One calf plate of an ankle trainer needs its inner face covered where the shin and calf would touch steel. From the ankle axis, the plate's front edge slopes from 27 mm ahead at 41 mm high to 43 mm ahead at 161 mm. A tapered window, 36 mm wide at its top at 149.5 mm, narrows downward to about 54 mm high. Below it an upright slot, 6 by 11 mm and centred 24.5 mm above the axis, serves as a tilt mark and should show colour from behind. A strap slot 44 mm long lies along the front edge, centred 86 mm up. A calf pad starts at 164 mm, and a leg band covers the plate behind the window's line from about 39 to 96 mm. The foot tray turns 6 mm from the plate, with springs out to 12.5 mm round the axis. Make 2,000 a year.

The tray passing 6 mm away limits the thickness. EVA foam 3 mm thick leaves 3 mm free. It is flat, so a steel-rule die cuts it in one stroke with no forming.

The outline goes round what must stay open. It crosses above the window at 150 mm and ends at 161 mm, 3 mm under the calf pad. Behind the window a short leg stops at 101 mm, above the band. The long front leg follows the plate's sloping edge and stands 2 to 3 mm past it, so skin meets foam before steel. A notch from 64 to 108 mm high leaves the strap slot free.

At the bottom a tongue, from 12 mm ahead to 6 mm behind the axis and 17 to 38 mm high, backs the whole tilt mark with blue. Its lower edge stays 4.5 mm clear of the springs.

CAD program (FreeCAD, mm):

```python
"""Far liner."""

import math
import FreeCAD as App
import Part
from FreeCAD import Vector

WINDOW_W = 18
WINDOW_TOP = 149.5
PAD_T = 3
LINER_FRONT = [(11.5, 101, 1), (WINDOW_W + 1, WINDOW_TOP + 0.5, 4), (-WINDOW_W - 1, WINDOW_TOP + 0.5, 4), (-3, 38, 2), (6, 38, 3), (6, 17, 3), (-12, 17, 3), (-24, 41, 3),
               (-30, 41, 2), (-33, 63), (-21, 64.5, 1), (-27.3, 108.5, 1), (-39, 107), (-45.5, 161, 2)]
LINER_END = [(39, 161, 2), (30, 101, 2)]


def bend_at(before, corner, after):
    """Unit vectors into and out of a corner, and the angle that it turns through (left is positive)."""
    a, b = (Vector(*corner[:2]) - Vector(*before[:2])).normalize(), (Vector(*after[:2]) - Vector(*corner[:2])).normalize()
    return a, b, math.atan2(a.cross(b).z, a.dot(b))


def outline(corners):
    """A face from corners, each sharp or with its own radius."""
    stops = []
    for before, corner, after in zip(corners[-1:] + corners[:-1], corners, corners[1:] + corners[:1]):
        point, r = Vector(*corner[:2]), sum(corner[2:])
        a, b, turn = bend_at(before, corner, after)
        reach = r * math.tan(abs(turn) / 2)
        middle = point + (b - a).normalize() * (r / math.cos(turn / 2) - r)
        stops.append((point - a * reach, middle, point + b * reach, r))
    edges = []
    for (start, middle, end, r), following in zip(stops, stops[1:] + stops[:1]):
        if r > 0:
            edges.append(Part.Arc(start, middle, end).toShape())
        edges.append(Part.LineSegment(end, following[0]).toShape())
    return Part.Face(Part.Wire(edges))


corners = LINER_FRONT + LINER_END

# Drawn flat, then stood up on the XZ plane
pad = outline(corners).translated(Vector(0, 0, -PAD_T / 2)).extrude(Vector(0, 0, PAD_T))
pad = pad.rotated(Vector(0, 0, 0), Vector(1, 0, 0), 90)

result = pad
Part.show(result)
```
